In a linear motor, each steel tooth needs a sleeve that keeps its winding off the iron at up to 560 V and 110 °C. The tooth is 5.6 mm wide, 16 mm high and 60 ± 0.3 mm long, and stands on the core's back with its neighbours at 16 mm pitch; a 0.25 mm film must fit between adjoining sleeves. The finished winding, 14.5 mm high with a bore of 63.2 × 8.1 mm that is chamfered by 0.3 mm at the end towards the core's back, is pushed over the sleeve and mustn't touch the core's back either. Everything is later potted in resin, and nothing may stand beyond the tooth's tip. At twelve a motor, 3,600 are used each year.

A moulded sleeve with a flange insulates tooth and core back in one piece, and 3,600 a year pay for a simple two-plate mould. PA6 with 30% glass, in a V0 grade, stands the heat and the voltage.

The wall is 0.9 mm. At the flange the bore is 61.2 × 6.1 mm, which takes the longest stack, and the outside is 63.0 × 7.9 mm, just inside the winding. Bore and outside both taper by 0.5° towards the tip, so the part leaves the mould and the wall stays even. At the tip the bore still clears the tooth, by about 0.1 mm a side.

The flange is 15.5 mm wide, leaving 0.5 mm between neighbours for the film, and 64 mm long, 2 mm past the iron at each end. With a height of 15.7 mm the sleeve ends 0.3 mm short of the tip. A small fillet strengthens its root.

CAD program (build123d, mm):

```python
"""Tooth insulator. The origin is the middle of the flange's back; the sleeve rises from it."""

from build123d import *

CORNER_R = 1
TOOTH_W = 5.6
CORE_W = 60
SLEEVE_T, SLEEVE_H, SLEEVE_PLAY, STACK_PLAY, SLEEVE_R, DRAFT = 0.9, 15.7, 0.25, 0.6, 0.2, 0.5
INSULATOR_W, INSULATOR_L = 15.5, 64  # its flange


def sleeve_section(grow):
    """The tooth's section at the insulator's flange, grown all round."""
    with BuildSketch() as section:
        RectangleRounded(CORE_W + 2 * (STACK_PLAY + grow), TOOTH_W + 2 * (SLEEVE_PLAY + grow), SLEEVE_R + grow)
    return section.face()


with BuildPart() as sleeve:
    with BuildSketch():
        RectangleRounded(INSULATOR_L, INSULATOR_W, CORNER_R)
    extrude(amount=SLEEVE_T)
    extrude(sleeve_section(SLEEVE_T), SLEEVE_H, taper=DRAFT)
    fillet(sleeve.faces().filter_by(Plane.XY).sort_by(Axis.Z)[1].inner_wires()[0].edges(), SLEEVE_T / 3)
    extrude(sleeve_section(0), SLEEVE_H, taper=DRAFT, mode=Mode.SUBTRACT)

result = sleeve.part
```
